- Where it works: on a flat steel sill round the sample well of a laboratory instrument. It closes the gap up to the case, so that drips and room light can't get in among the optics.
- Datum: the sill's front left corner. The sill measures 279.5 mm to the right and 218 mm to the rear.
- Well: its outer walls rise through the sill 4.5 mm from the left edge and 9 mm from the front edge.
- Above the left and front edges: a moulded ledge, 4.4 to 4.8 mm over the sill.
- Above the right and rear: bare lower edges of 1.2 mm sheet walls, 4.5 mm over the sill. They lie 273.5 to 275.9 mm from the left and 213 to 215.4 mm from the front. Two slots for the lid's hinges break the rear edge. They start 43.5 and 168.5 mm from the left, and each is 8 mm wide and runs 57 mm up the wall.
- On the sill: the nut of the lid's switch, 13 mm across flats and 4 mm high, centred 265.7 mm from the left and 43 mm from the front.
- The sheet walls are lowered on from above; the ledge slides in from the front left. Both come off for service.
- Splashes may be water, dilute samples or ethanol.
- Yearly need: 600.

The gap varies from 4.4 to 4.8 mm, and on two sides only a thin sheet edge closes it. A soft pad that the edge can sink into suits both. I use closed-cell foam, since open cells would soak up a splash and pass it on.

It is 6 mm thick, so the case squeezes it by 1.2 to 1.6 mm, or 20 to 27%. That takes up the ledge's slope.

Until then the foam stands 1.2 to 1.6 mm above the ledge's underside. A ledge slid in level would run into its side, and could tear it or roll it up. So bring the moulding in 2 mm high and lower it onto the foam; to take it off, lift it 2 mm first. Open the lid for both: shut, it leaves the ledge only 1.7 mm to rise.

The outline follows the sill but reaches 3 mm past its rear edge: 279.5 x 221 mm, with 2 mm corners. At the left and front the band fills the space between the well and the sill's edge, 4.5 and 9 mm. At the right it is 7 mm wide and at the rear 11.5 mm. The sheet edges then have at least 1 mm of foam on one side and 3.6 mm on the other, and can't slip off. The switch's nut clears the right-hand band by 0.3 mm if a flat faces it. A corner would dig in 0.7 mm, so leave a flat toward the foam.

The seal can't close the two hinge slots. The foam there still holds back a drip on the sill, but splashes and room light can pass above it. A slit rubber flap would gape round the hinge's 3 mm arm while the lid is shut. So I ask the designer of the sheet walls to glue a pocket of black closed-cell foam behind each slot, 20 mm wide and 59 mm high, level with the wall's lower edge. Its first layer is 5 mm thick, with a slot 8 mm wide and 57 mm high, open below, so that the wall still drops over the hinge. The second layer is 2 mm thick and whole. The arm reaches 4 mm behind the wall, so it clears the second layer by 1 mm.

The sill ends 3.8 mm behind the wall, short of that second layer. With its 3 mm overhang the seal reaches 6.8 mm, and the pocket's back stands on 1.8 mm of foam.

The frame is die-cut in one piece, so no corner has a joint that could leak. Adhesive keeps it on the sill when the case comes off.

The model, in FreeCAD:

```python
"""Sill seal. Closed-cell foam under the moulded ledge and the sheet walls.

The sill's front left corner lies at x = -283.5, y = -243; z = 0 is the sill's top.
"""

import FreeCAD as App
import Part
from FreeCAD import Vector

SEAM = -10
NOOK = -30
LINER_X = (-279, -28)
LINER_Y = (-234, -53)
SILL_X = (-283.5, -4)
SILL_Y = (-243, -25)
SILL_SEAL_T = 6
OVERHANG = 3  # past the sill's rear edge, under the pockets behind the hinge slots
outer = (SILL_X, (SILL_Y[0], SILL_Y[1] + OVERHANG))
inner = ((LINER_X[0], SEAM - 1), (LINER_Y[0], NOOK - 3.5))
t = SILL_SEAL_T
radius = 2


def block(xs, ys):
    return Part.makeBox(xs[1] - xs[0], ys[1] - ys[0], t, Vector(xs[0], ys[0], 0))


p = block(*outer)
edges = [e for e in p.Edges if e.BoundBox.ZLength > t / 2]
p = p.makeFillet(radius, edges)
p = p.cut(block(*inner))

result = p
Part.show(result)
```
